A suction head reaches into an open mould at the end of a bar. Origin: on the robot's tool axis, at the adapter face that carries the bar; x forward, z up, in mm.

- Adapter: a disc of 88 diameter, with a tail that narrows to 30 wide at z -58, where it ends. M6 screws come through it at y ±8, z -23 and at y 0, z -50, and enter the bar by 14.5.
- Head: centred at x 284. Two plates clamp the bar's end between z -42 and -14, in a slot 30.4 wide that ends at x 240, with two M5 bolts at x 228, y ±8.
- Four vacuum lines (M5 elbows) must part at the bar, so that the head comes off without disturbing the robot's hoses.
- A sensor hangs underneath on two M4, 15 either side of x 88.
- Load: 90 N at the head's centre; give at most 0.5 mm.
- Abrasive dust. 3,000 a year.

The slot and plates set the section at the head, 30 × 28, and I keep it for most of the length. In 6061-T6 a load of 90 N then bends it by 90 × 284³ / (3 × 69,000 × 54,900) = 0.18 mm, so a hollow or deeper bar is not needed.

Only the root grows, to 44 deep, because the third adapter screw sits at z -50. A slope brings it back to 28 by x 54. The blank is sawn from flat bar; its end is faced and the underside milled, so most of the surface stays as supplied.

The vacuum lines cross inside the bar. Each is a pair of M5 threads that meet in the middle: three straight through the sides, and one from a side to the top. They are spread along the bar, so that the elbows do not collide. The M6 threads are 17 deep.

Hard anodising protects the surface from dust.

CAD program (CadQuery, mm):

```python
"""Gripper bar. Every x here is 102 more than in the brief: the adapter face that carries the bar lies at x = 102."""

import cadquery as cq

FLANGE_OUT = 90
PITCH = {3: 0.5, 4: 0.7, 5: 0.8, 6: 1, 8: 1.25, 10: 1.5, 12: 1.75}
CLEAR = {3: 3.4, 4: 4.5, 5: 5.5, 6: 6.6, 8: 9, 10: 11, 12: 13.5, 16: 18}
CENTRE = [(0, 0)]


def facing_x(x, way=1, y=0, z=0):
    """A face across x; its own x and y run along y and z (y turned round if it looks back)."""
    return cq.Workplane(cq.Plane((x, y, z), (0, way, 0), (way, 0, 0)))


def facing_y(y, way=1, x=0, z=0):
    """A face across y; its own x and y run along x and z (x turned round if it looks left)."""
    return cq.Workplane(cq.Plane((x, y, z), (-way, 0, 0), (0, way, 0)))


def facing_z(z, way=1, x=0, y=0):
    """A level face; its own x and y run along x and y (y turned round if it looks down)."""
    return cq.Workplane(cq.Plane((x, y, z), (1, 0, 0), (0, 0, way)))


def both_sides(spots):
    return [(side * x, y) for x, y in spots for side in (1, -1)]


def tapped(body, face, spots, d, depth):
    """Cuts threaded holes, each with its core drilled two pitches deeper."""
    core, end = d - PITCH[d], depth + 2 * PITCH[d]
    return body.copyWorkplane(face).pushPoints(spots).cboreHole(core, d, depth, end)


ADAPTER_H = 12
HEAD_X = 386
HEAD_BORE = 88
BAR_TOP, BAR_H, BAR_W = -14, 28, 30
BAR_START, BAR_END, BAR_BOTTOM = FLANGE_OUT + ADAPTER_H, HEAD_X - HEAD_BORE / 2, BAR_TOP - BAR_H
ROOT_BOTTOM, GUSSET_FROM, GUSSET_TO = -58, 120, 156
BAR_SCREWS = [*both_sides([(8, BAR_TOP - 9)]), (0, ROOT_BOTTOM + 8)]
HEAD_BOLTS = [(-56, -8), (-56, 8)]  # the two that pass through the bar
SENSOR_SEAT = facing_z(BAR_BOTTOM, -1, 190)
SENSOR_SCREWS = [(-15, 0), (15, 0)]

BAR_PASSAGES = [(140, -36), (244, -32), (280, -32)]  # straight across the bar
ELBOW = [  # in at the side, out at the top
    facing_y(-BAR_W / 2, -1, 214, BAR_TOP - BAR_W / 2),
    facing_z(BAR_TOP, 1, 214),
]

side = [(BAR_START, BAR_TOP), (BAR_START, ROOT_BOTTOM), (GUSSET_FROM, ROOT_BOTTOM), (GUSSET_TO, BAR_BOTTOM), (BAR_END, BAR_BOTTOM), (BAR_END, BAR_TOP)]
bar = facing_y(BAR_W / 2, -1).polyline(side).close().extrude(BAR_W)

bar = tapped(bar, facing_x(BAR_START, -1), BAR_SCREWS, 6, 17)
bar = bar.copyWorkplane(facing_z(BAR_TOP, 1, HEAD_X)).pushPoints(HEAD_BOLTS).hole(CLEAR[5])
bar = tapped(bar, SENSOR_SEAT, SENSOR_SCREWS, 4, 10)
bar = bar.copyWorkplane(facing_y(-BAR_W / 2, -1)).pushPoints(BAR_PASSAGES).hole(5)
for face in ELBOW:
    bar = tapped(bar, face, CENTRE, 5, BAR_W / 2 + 0.5)

result = bar
```
